When our snake robot closes into a ring, its nose locks into this cup, and a hard blow puts 32 N m through the lock.

Heights are from the last module's rear face. The tail base, 98 mm across, ends at z 19, with M3 inserts on radius 33 at 45° and 4 mm pegs, 2.2 high, at ±X on the same radius. The nose is 78 mm across. Seated, its tip reaches z 29. Behind it widens a cone, 12 mm of radius in 19, which has radius 40 at z 56.9. Four quarter-ring fins, 6 mm thick, radius 27 to 39, lie from z 47.1 to 53.1. They swing out on pins at radius 27.75, at 45°, and must wedge at about 20°. Toward the mouth their outer 7.5 mm slopes away by 2 mm. The nose may arrive slightly off centre. Three a year, used in sand.

Two surfaces must grip the head between them: a seat for its cone and a ledge for its fins. The mouth is a funnel with the cone's own slope, from radius 44.5 at the rim, z 64, to the 40 mm bore. It guides the nose in and then seats it.

Four slots, about 30 mm wide and 12 high, let the fins out. They widen inward where the fins swing past. Each ledge, 13 mm below the rim, is cut to the fin's slope as it stands at 20°, so the fin bears on a face and not on an edge. A bevelled groove round the bore, 2 mm deep at the ledges' height, lets the shut nose slide out.

The wall is 9 mm thick between bore and outside. I print it in PLA, with its 4 mm floor on the bed and supports only in the slots. One peg hole is round and the other a short slot, so that the pegs can't fight each other. The screws' holes are 3.6 mm.

The part in CadQuery (millimetres):

```python
"""Tail cup."""

import math
import cadquery as cq

PEG_D = 4
PEG_PLAY = 0.4
BARREL_R = 52
BARREL_END = 100
NOSE_R = 39
NECK_L = 3
CONE_END = 124
MODULE = 1.5
GEAR_TEETH = 20
SECTOR_TEETH = 17
PIN_R = MODULE * (GEAR_TEETH + SECTOR_TEETH) / 2
FIN_ANGLES = (45, 135, 225, 315)
FIN_T = 6
FIN_PLAY = 0.4
RAMP_W, RAMP_H, FIN_WEDGED = 7.5, 2, 20
FIN_ROOM = FIN_T + 2 * FIN_PLAY
TAIL_R = 49
TAIL_BORE = 40
TAIL_SEAM = 19
TAIL_END = 64
TAIL_SCREW_R = 33
CUP_FLOOR = 4
CUP_HOLE, PEG_SLOT = 3.6, 1.6  # the screws' holes, ISO 273 coarse; the travel in the second peg's slot
SLOT_L, SLOT_SIDES, SLOT_FROM_RIM = 12, (-16, 14), 13
SLOT_FLANK = [(39.5, -36.5), (46.5, -23)]  # radius and angle, where the fin's tip enters
SLOT_RELIEF = [(47.3, 17.2), (45.9, 27), (43.3, 40), (39.5, 51)]  # where its back swings past
LEDGE_BEVEL = (2, 4.5)  # so that the shut nose slides out
CONE_SLOPE = (BARREL_R - NOSE_R - 1) / (CONE_END - NECK_L - BARREL_END - 2)
MOUTH_R = 44.5  # the funnel guides the nose in, and seats the head's cone
MOUTH_L = (MOUTH_R - TAIL_BORE) / CONE_SLOPE
SEATED = TAIL_END + BARREL_END + 2 + (BARREL_R - MOUTH_R) / CONE_SLOPE  # from the tail's base to the head's, with the cone on its seat


def polar(r, degrees):
    return r * math.cos(math.radians(degrees)), r * math.sin(math.radians(degrees))


FIN_PLANE = cq.Location((0, 0, CONE_END + FIN_ROOM - FIN_T))  # the fins lie on the cap, as the ledges press them
WEDGED = (
    cq.Location((0, 0, SEATED), (1, 0, 0), 180)
    * FIN_PLANE
    * cq.Location((*polar(PIN_R, FIN_ANGLES[-1]), 0), (0, 0, 1), FIN_ANGLES[-1] - FIN_WEDGED)
    * cq.Location((-PIN_R, 0, 0))
)  # the fin in the cup's first slot


def turned(outline):
    """Revolves an outline of (r, z) about the Z axis."""
    return cq.Workplane("XZ").polyline(outline).close().revolve(360, (0, 0, 0), (0, 1, 0))


def ramp(at):
    """All that lies behind the cone of a fin's ramp."""
    foot = NOSE_R - RAMP_W
    behind = turned([(foot - RAMP_W, -RAMP_H), (foot + 3 * RAMP_W, 3 * RAMP_H), (foot + 3 * RAMP_W, -FIN_T), (0, -FIN_T), (0, -RAMP_H)])
    return cq.Workplane(obj=behind.val().moved(at))


floor, slot = TAIL_SEAM + CUP_FLOOR, TAIL_END - SLOT_FROM_RIM

# Each slot widens inward, where the fin swings past, and its ledge lies on the wedged fin's ramp
outline = [
    (0, 0),
    *[polar(r, a) for r, a in SLOT_FLANK],
    (TAIL_R - 4, SLOT_SIDES[0]),
    (TAIL_R + 1, SLOT_SIDES[0]),
    (TAIL_R + 1, SLOT_SIDES[1]),
    *[polar(r, a) for r, a in SLOT_RELIEF],
]
slot_plane = cq.Workplane("XY", origin=(0, 0, slot))
way = (
    slot_plane.polyline(outline).close().extrude(FIN_T)
    .cut(ramp(WEDGED))
    .union(slot_plane.polyline(outline).close().extrude(-SLOT_L))
)

cup = turned([
    (0, TAIL_SEAM), (TAIL_R - 0.4, TAIL_SEAM), (TAIL_R, TAIL_SEAM + 0.4),
    (TAIL_R, TAIL_END - 0.8), (TAIL_R - 0.8, TAIL_END), (MOUTH_R, TAIL_END),
    (TAIL_BORE, TAIL_END - MOUTH_L), (TAIL_BORE, floor), (0, floor),
])
# The ledge that the fins bear on is bevelled, and so are the pillars between the slots
wide, long = LEDGE_BEVEL
cup = cup.cut(turned([(0, slot - long), (TAIL_BORE, slot - long), (TAIL_BORE + wide, slot), (TAIL_BORE, slot + long), (0, slot + long)]))
for angle in (0, 90, 180, 270):
    cup = cup.cut(way.rotate((0, 0, 0), (0, 0, 1), angle))

# One peg places the cup; the other only clocks it, in a slot that points to the first
seam = cq.Workplane("XY", origin=(0, 0, TAIL_SEAM))
cup = (
    cup.cut(seam.pushPoints([(TAIL_SCREW_R, 0)]).circle((PEG_D + PEG_PLAY) / 2).extrude(CUP_FLOOR))
    .cut(seam.pushPoints([(-TAIL_SCREW_R, 0)]).slot2D(PEG_SLOT + PEG_D + PEG_PLAY, PEG_D + PEG_PLAY).extrude(CUP_FLOOR))
    .cut(seam.pushPoints([polar(TAIL_SCREW_R, a) for a in FIN_ANGLES]).circle(CUP_HOLE / 2).extrude(CUP_FLOOR))
)

result = cup
```
